- Carries the lower bearing of a turning drum, below the drum's zinc bottom cover.
- Datum: the cover's outer face; up is into the drum.
- Cover: an 8.5 mm bore on the axis, 6 mm long from the datum. The casting round it is 1.8 mm thick and must not be left under stress.
- Bearing: 9 mm across, 4 mm wide, from -8 to -4 mm. It must stay fast both ways. On its upper face only the outer ring, from 7.4 to 9 mm across, may be touched. The shield inside it is sunk 0.3 mm; the fixed inner ring, 5.6 mm across, is flush.
- A fixed tube, 5 mm across, runs up the axis.
- The handle's fixed end face lies at -9.5 mm.
- Loads: 39 N sideways at the bearing; 150 N along the axis, either way.
- Visible; dry use.
- Yearly need: 20,000.

The bearing needs a press fit that lasts, and the cover may not be stressed. So the hub is turned from brass C360, which keeps its grip, and it is bonded into the cover with a slip fit.

The seat is 8.99 mm for the 9 mm ring, and retaining compound backs up the press. A 20 degree lead squares the bearing as it goes in. The seat is 3 mm deep, so 1 mm of the bearing stands out below. With a 10.5 mm outside, 0.75 mm of brass surrounds it. A 6.5 mm passage leaves a shoulder for the outer ring and clears the fixed tube by 0.75 mm.

The spigot is 8.48 mm across and fills the cover's 6 mm bore. That is 160 mm² of bond, so 150 N is about 1 MPa. The hub's body butts against the cover's face. Its lower end, at -7 mm, stays 2.5 mm off the handle.

Seat, outside and spigot are cut in one chucking, so the drum runs true.

The part in OpenSCAD (millimetres):

```openscad
// Hub.

$fn = 96;

EDGE = 0.3;  // chamfer of turned pieces
BOSS_H = 6;
BEARING_D = 9;
BEARING_W = 4;
BEARING_PROUD = 1;
BEARING_TIGHT = 0.01;
PASSAGE_D = 6.5;  // clears the fixed tube and the bearing's inner ring
HUB_D = 10.5;
HUB_H = 7;
SPIGOT_D = 8.5;
SPIGOT_PLAY = 0.02;  // bonded, which leaves the zinc boss unstressed
HUB_LEAD = 0.4;
HUB_LEAD_ANGLE = 20;  // squares the bearing as it is pressed in

spigot_r = (SPIGOT_D - SPIGOT_PLAY) / 2;
seat_r = (BEARING_D - BEARING_TIGHT) / 2;
seat_top = -HUB_H + BEARING_W - BEARING_PROUD;

module hub() {
    rotate_extrude()
        polygon([
            [PASSAGE_D / 2, BOSS_H],
            [spigot_r - EDGE, BOSS_H],
            [spigot_r, BOSS_H - EDGE],
            [spigot_r, 0],
            [HUB_D / 2, 0],
            [HUB_D / 2, -HUB_H + EDGE],
            [HUB_D / 2 - EDGE, -HUB_H],
            [seat_r + HUB_LEAD * tan(HUB_LEAD_ANGLE), -HUB_H],
            [seat_r, -HUB_H + HUB_LEAD],
            [seat_r, seat_top],
            [PASSAGE_D / 2, seat_top],
        ]);
}

hub();
```
